An air cylinder that balances a saw's ram stands on this part, which projects from the vertical face of the carriage; one is needed on each side, 120 a year. With the cylinder's axis and bottom face as datum, the carriage face is 60 mm behind, with holes for M10 screws 18 mm inboard and 14 mm outboard, 10 mm below that bottom face; the cylinder is 96 mm square with M10 threads on a 72 mm square. A sheet cover wraps the front, 93 mm ahead, and the outer side, 56 mm out, with a 33 mm inside corner radius, and has M5 screws at 12 mm inboard and on the axis; a moving hood passes 57 mm inboard. The thrust is 3.5 kN downward at full supply pressure, in spray. The cylinder's ends also stop the ram past its travel: at the lift drive's peak of 13 kN, with 3.5 kN of ram and head, each of the two parts then takes up to 8.3 kN downward.

The load stands 60 mm off the face, so this is a thick shelf held by its rear edge. I laser-cut it from 20 mm S235. That takes M10 threads in its edge without a welded flange. The rear edge sets the cylinder upright, and a laser can leave it 0.2 mm out of square, which would lean the 374 mm cylinder by 3.7 mm. So it is cut 2 mm long there and milled back, square to the faces within 0.02 mm.

The two carriage screws sit 10 mm above the lower edge, about which the shelf tips. They pull 3.5 × 60 / 10 = 21 kN together, or 10.5 kN each, well below a class 8.8 M10's preload of about 25 kN. When the cylinder stops the ram they pull 8.3 × 60 / 10 = 50 kN, or 25 kN each, which would leave nothing of that preload. So these two screws are class 10.9, tightened to about 40 kN, of which 15 kN each is then left. They reach 22 mm into the plate, over twice their diameter, so the thread in S235 bears that preload. They pass between the cylinder's two rear screw holes.

The plate is 107 x 153 mm. Its inner edge is 51 mm from the axis, 6 mm clear of the hood. Front and outer edges follow the cover, with the 33 mm corner, and are tapped M5 to hold it. All edge threads lie at mid-thickness and the cylinder's holes go straight through, so the same part turned over serves the other side. Powder coat protects it, with the threads masked, and the rear edge where it meets the carriage, since a coat that creeps in that joint would cost the screws their preload. The outer 28 mm of that edge stand past the carriage, in the spray, and are coated.

CAD program (FreeCAD, mm):

```python
"""Balance foot, right-hand side.

The cylinder's axis is at x = 207, y = 1895 and its bottom face at z = 1411; +x is outboard, +y toward the carriage."""

import FreeCAD as App
import Part
from FreeCAD import Vector

RIGHT = Vector(1, 0, 0)
BACK = Vector(0, 1, 0)
FRONT = Vector(0, -1, 0)
DOWN = Vector(0, 0, -1)
SIDES = (1, -1)
PITCH = {3: 0.5, 4: 0.7, 5: 0.8, 6: 1, 8: 1.25, 10: 1.5, 12: 1.75, 16: 2, 20: 2.5}
CLEARANCE = {3: 3.4, 4: 4.5, 5: 5.5, 6: 6.6, 8: 9, 10: 11, 12: 13.5, 16: 17.5, 20: 22}
SHEET = 2
PLATE_STOCK = 2.5  # left on the back of the carriage's plate (the saddle), where the foot's screw heads bear
BLOCK_H = 45
GIRDER_Y = (2040, 2290)
X_SEAT_Y = GIRDER_Y[0] - 15
SADDLE_Y = (X_SEAT_Y - BLOCK_H - 25, X_SEAT_Y - BLOCK_H)
SADDLE_BACK = SADDLE_Y[1] + PLATE_STOCK
BALANCE_AT = (207, 1895)
BALANCE_Z = (1411, 1785)
BALANCE_FOOT_T = 20
SIDE_BOX_X = (156, 263)
SIDE_BOX_Y = 1802
SIDE_BOX_R = 33


def grid(x, y):
    return [(i * x, j * y) for i in SIDES for j in SIDES]


def holes(d, span, way, points):
    """Round holes (or bosses) over a span of depths below each place."""
    return [Part.makeCylinder(d / 2, span[1] - span[0], p - way * span[0], -way) for p in points]


class Screws:
    """Like screws: each point lies under a head, and grip is what they clamp before their thread begins."""

    def __init__(self, d, length, grip, way, points):
        self.d = d
        self.length = length
        self.grip = grip
        self.way = way
        self.points = [Vector(*p) for p in points]


def cleared(*patterns):
    cutters = []
    for s in patterns:
        cutters += holes(CLEARANCE[s.d], (0, s.grip), s.way, s.points)
    return cutters


def tapped(*patterns):
    """Tapped blind, with the drill run on past the thread."""
    cutters = []
    for s in patterns:
        end = s.length + 1.5 * PITCH[s.d]
        cutters += holes(s.d, (s.grip, end), s.way, s.points)
        cutters += holes(round(s.d - PITCH[s.d], 1), (end, end + 2 * PITCH[s.d]), s.way, s.points)
    return cutters


BALANCE_HOLES = [(BALANCE_AT[0] + x, BALANCE_AT[1] + y) for x, y in grid(36, 36)]
BALANCE_SCREWS = Screws(10, 35, BALANCE_FOOT_T, DOWN, [(*p, BALANCE_Z[0] - BALANCE_FOOT_T) for p in BALANCE_HOLES])
FOOT_MID = BALANCE_Z[0] - BALANCE_FOOT_T / 2
SIDE_BOX_SCREWS = [
    Screws(5, 10, SHEET, FRONT, [(195, SIDE_BOX_Y - SHEET, FOOT_MID)]),
    Screws(5, 10, SHEET, RIGHT, [(SIDE_BOX_X[1] + SHEET, BALANCE_AT[1], FOOT_MID)]),
]
SADDLE_T = SADDLE_BACK - SADDLE_Y[0]
FOOT_SCREWS = Screws(10, 50, SADDLE_T, BACK, [(x, SADDLE_BACK, FOOT_MID) for x in (189, 221)])  # class 10.9, tightened to about 40 kN

inner, outer = SIDE_BOX_X
part = Part.makeBox(outer - inner, SADDLE_Y[0] - SIDE_BOX_Y, BALANCE_FOOT_T,
                    Vector(inner, SIDE_BOX_Y, BALANCE_Z[0] - BALANCE_FOOT_T))
corner = Vector(outer, SIDE_BOX_Y, FOOT_MID)
part = part.makeFillet(SIDE_BOX_R, [e for e in part.Edges if e.CenterOfMass.distanceToPoint(corner) < 0.01])
part = part.cut(cleared(BALANCE_SCREWS) + tapped(*SIDE_BOX_SCREWS, FOOT_SCREWS))

result = part
Part.show(result)
```
